- Purpose: holds a robot's removable battery in its torso and guides it on to its plug.
- Datum: the middle of the torso base's top face; x runs to the robot's left, y to the rear.
- Battery: 154 wide, 74 deep, 104 mm high, 2.3 kg, pushed in from behind. Its front face ends at y = -18. A groove in its underside, 6 mm wide and 5 mm deep, runs front to back at x = -30.
- Plug: body 19 x 10 mm, centred at x = 45.6, 18 mm up. Its 38 x 14 mm flange has two screws 29 mm apart.
- Torso base: M3 threads at x = ±54, y = ±52.5. The top face is 160 x 116 mm. The opening in its middle is 152 x 94 mm for the first 9 mm, 152 x 84 mm down to 22 mm, and 100 x 84 mm from there down to 96 mm. Cables run in the front of it, and must be shielded from the rear.
- Back plate: y = 58 to 61, with an opening 162 mm wide, from 3.5 to 112.7 mm up. A door screwed over it, with foam pads, keeps the battery on its plug.
- Landings load the battery with 2 g.
- 50 a year.

The tray has to guide, key, hold a plug and shield cables. Powder printing in PA12 makes all that one piece, with undercuts and no tooling for 50 a year.

It is a box with 3 mm walls, open at the rear. Two runners, 1.5 mm high, carry the battery, so it doesn't drag on the floor or the screw heads. Two 12 mm lips hold it down. Ramps on the runners and lips lead it in. A 4 mm wide rib fits the battery's groove, so the pack can't go in upside down or back to front.

The front wall has an opening for the plug, with a 5 mm boss round it that gives its two tapping screws 8 mm of nylon.

The battery sits well back, so two tongues reach forward to the front screws. All four screws are countersunk. Under the floor a U-shaped wall runs 95 mm down into the base, behind the cables. The side walls end inside the back plate's opening.

CAD program (CadQuery, mm):

```python
"""Battery tray."""

import cadquery as cq

PRINT_PLAY = 0.5
CLEARANCE = {2.5: 2.9, 3: 3.4, 4: 4.5, 5: 5.5, 6: 6.6}
TORSO_HALF = 58  # half its depth
PLATE_T = 3
TONGUE_TOP = 1002
CHEST = -TORSO_HALF - PLATE_T
BASE_FLOOR = 906
BATTERY = (154, 74, 104)
BATTERY_Y = 19
TRAY_T = 3
TRAY_WALL = 3
RUNNER, RUNNER_X, KEY_RIB, KEY_RIB_X = (8, 1.5), 68, (4, 4), -30  # width and height; the rib lets the pack in only one way round
BATTERY_Z = TONGUE_TOP + TRAY_T + RUNNER[1]
BATTERY_FRONT = BATTERY_Y - BATTERY[1] / 2
TRAY_HALF, TRAY_TOP = BATTERY[0] / 2 + PRINT_PLAY, BATTERY_Z + BATTERY[2] + 1.5 * PRINT_PLAY  # inside
DOCK_AT, DOCK, DOCK_FLANGE, DOCK_SCREW_X, DOCK_BOSS = (45.6, 1020), (19, 10, 9), (38, 14, 2.5), 14.5, 5  # the plug that the pack slides on to: width, height and depth
TRAY_SCREWS = [(x, y) for x in (-54, 54) for y in (-52.5, 52.5)]


def front(y=0):
    """Sketches in x and z; extrudes toward -y."""
    return cq.Workplane("XZ", origin=(0, y, 0))


def flank(x=0):
    """Sketches in y and z; extrudes toward +x."""
    return cq.Workplane("YZ", origin=(x, 0, 0))


def level(z=0):
    return cq.Workplane("XY", origin=(0, 0, z))


DOCK_SEAT = BATTERY_FRONT - TRAY_WALL - DOCK_BOSS
dock_screws = [(DOCK_AT[0] + x, DOCK_AT[1]) for x in (-DOCK_SCREW_X, DOCK_SCREW_X)]


def make_battery_tray():
    """The pack slides in from the back, on two runners and under two lips, on to the dock in the front wall. The side walls end in the back plate's opening. z counts from the floor under the robot: the torso base's top face lies at z = 1002"""
    half, top, stop, back = TRAY_HALF, TRAY_TOP, BATTERY_FRONT, -CHEST - PRINT_PLAY
    floor, end = TONGUE_TOP + TRAY_T, back - PLATE_T
    on_floor = (True, False, False)

    tray = (
        cq.Workplane(origin=(0, stop - TRAY_WALL, TONGUE_TOP))
        .box(2 * (half + TRAY_WALL), back - stop + TRAY_WALL, top + TRAY_WALL - TONGUE_TOP, centered=on_floor)
        .edges("|Y and >Z")
        .fillet(2)
    )
    pack_space = (
        front(back)
        .polyline([
            (half, floor), (half, top), (half - 12, top), (half - 12, top + 5),
            (12 - half, top + 5), (12 - half, top), (-half, top), (-half, floor),
        ])
        .close()
        .extrude(back - stop)
    )
    plate_step = cq.Workplane(origin=(0, end, TONGUE_TOP)).box(
        2 * (half + TRAY_WALL), PLATE_T, BATTERY_Z + 1 - TONGUE_TOP, centered=on_floor
    )
    # the lips' lead-in
    lead_in = (
        flank()
        .polyline([(back - 10, top), (back, top), (back, top + TRAY_WALL - 1)])
        .close()
        .extrude(half, both=True)
    )
    tray = tray.cut(pack_space).cut(plate_step).cut(lead_in)

    for x, width, height in ((-RUNNER_X, *RUNNER), (RUNNER_X, *RUNNER), (KEY_RIB_X, KEY_RIB[0], RUNNER[1] + KEY_RIB[1])):
        runner = (
            flank(x)
            .polyline([(stop, floor), (end, floor), (end - 8, floor + height), (stop, floor + height)])
            .close()
            .extrude(width / 2, both=True)
        )
        tray = tray.union(runner)

    dock_boss = (
        front(stop - TRAY_WALL)
        .center(*DOCK_AT)
        .rect(*DOCK_FLANGE[:2])
        .extrude(DOCK_BOSS)
        .edges("|Y")
        .fillet(3)
    )
    dock_opening = (
        front(stop)
        .center(*DOCK_AT)
        .rect(DOCK[0] + PRINT_PLAY, DOCK[1] + PRINT_PLAY)
        .extrude(TRAY_WALL + DOCK_BOSS)
        .edges("|Y")
        .fillet(2)
    )
    tray = tray.union(dock_boss).cut(dock_opening)

    tongues = (
        level(TONGUE_TOP)
        .pushPoints([(x, (stop - end) / 2) for x, y in TRAY_SCREWS if y < 0])
        .rect(14, end + stop)
        .extrude(TRAY_T)
    )
    tray = tray.union(tongues)

    # the duct behind the trunk harness
    duct_foot = BASE_FLOOR + 1
    duct_h = TONGUE_TOP - duct_foot
    duct = (
        cq.Workplane(origin=(0, 8, duct_foot))
        .box(2 * 36, 30, duct_h, centered=on_floor)
        .edges("|Z and >Y")
        .fillet(8)
    )
    duct_space = (
        cq.Workplane(origin=(0, 8, duct_foot))
        .box(2 * (36 - TRAY_WALL), 30 - TRAY_WALL, duct_h, centered=on_floor)
        .edges("|Z and >Y")
        .fillet(6)
    )
    tray = tray.union(duct.cut(duct_space))

    return (
        tray.copyWorkplane(level(floor))
        .pushPoints(TRAY_SCREWS)
        .cskHole(CLEARANCE[3], 2.24 * 3, 90)
        .copyWorkplane(front(DOCK_SEAT))
        .pushPoints(dock_screws)
        .hole(2.3, TRAY_WALL + DOCK_BOSS)
    )


result = make_battery_tray()
```
